This lid closes the switch box of a beach robot and carries its three controls. Datum: the middle of the long edge next to the robot, x away from it, y along it.

The box is 50 in x and 96 in y outside, with 2 mm walls. Posts 9 mm square fill its corners, with pilot holes for 2.9 mm screws at x = 4.5 and 45.5, y = ±43.5. The back slopes: the depth under the lid's outer face is 13 at x = 0 and grows to 40 at x = 25 and beyond.

Controls:
- main rocker switch, bezel 21 x 15, cut-out 19.2 x 13, snaps into a 2 mm panel, 20 deep;
- stop button, thread 19, head 22, nut 22 across flats, 37 deep with its tabs;
- start button, thread 12, head 14, nut 14, 23 deep.

People hit the stop button hard, perhaps with wet gloves, and must not press start instead. Spray and sun. One a year.

A hand striking the stop button needs a stiff lid, but the rocker only snaps into 2 mm. I print it 4 thick and solid in PETG, on its outer face, and thin it to 2 from behind in a 25.4 x 17 field round the rocker.

The depth decides the places. The stop button needs 37, so it goes to x = 33, where its whole body clears the sloping back. It sits near the middle, at y = -3. The start button is at y = -29, which leaves 8 mm between the two heads, and the rocker at y = 28 is 12.5 clear on the other side.

The holes are 19.3 and 12.3 for the buttons and 19.4 x 13 for the rocker. The outline is that of the box, 50 x 96, with the two outer corners rounded by 3. Four 3.4 holes take the lid's screws.

The model, in FreeCAD:

```python
"""Pod lid."""

import FreeCAD as App
import Part
from FreeCAD import Vector

CLEAR_M3 = 3.4
POD_W = 50
POD_L = 96
LID_T = 4
POD_POST = 9
POD_SCREWS = [(POD_W / 2 + x * (POD_W - POD_POST) / 2, y * (POD_L - POD_POST) / 2) for x in (-1, 1) for y in (-1, 1)]
ROCKER_AT, STOP_AT, START_AT = (28, 28), (33, -3), (30, -29)
ROCKER_CUT = (19.4, 13)
ROCKER_PANEL = 2
STOP_BUTTON, START_BUTTON = (19, 22, 2, 14.5, 16, 30, 7), (12, 14, 1.5, 9, 12, 18, 5)  # barrel, head, its height, button, thread, body and tabs


def rocker_box(width, length, top):
    """A box through the lid's underside, centred on the rocker, with its top at the given height."""
    corner = Vector(ROCKER_AT[0] - width / 2, ROCKER_AT[1] - length / 2, -LID_T - 1)
    return Part.makeBox(width, length, top + LID_T + 1, corner)


lid = Part.makeBox(POD_W, POD_L, LID_T, Vector(0, -POD_L / 2, -LID_T))
corners = [e for e in lid.Edges if e.CenterOfMass.x > POD_W - 0.01 and abs(e.Length - LID_T) < 0.01]
lid = lid.makeFillet(3, corners)

cuts = [Part.makeCylinder(CLEAR_M3 / 2, LID_T + 2, Vector(x, y, -LID_T - 1)) for x, y in POD_SCREWS]
cuts.append(rocker_box(ROCKER_CUT[0], ROCKER_CUT[1], 1))
for at, button in ((STOP_AT, STOP_BUTTON), (START_AT, START_BUTTON)):
    cuts.append(Part.makeCylinder(button[0] / 2 + 0.15, LID_T + 2, Vector(at[0], at[1], -LID_T - 1)))
for tool in cuts:
    lid = lid.cut(tool)
lid = lid.cut(rocker_box(ROCKER_CUT[0] + 6, ROCKER_CUT[1] + 4, -ROCKER_PANEL))  # thinned for the rocker's snap

result = lid.removeSplitter()
Part.show(result)
```
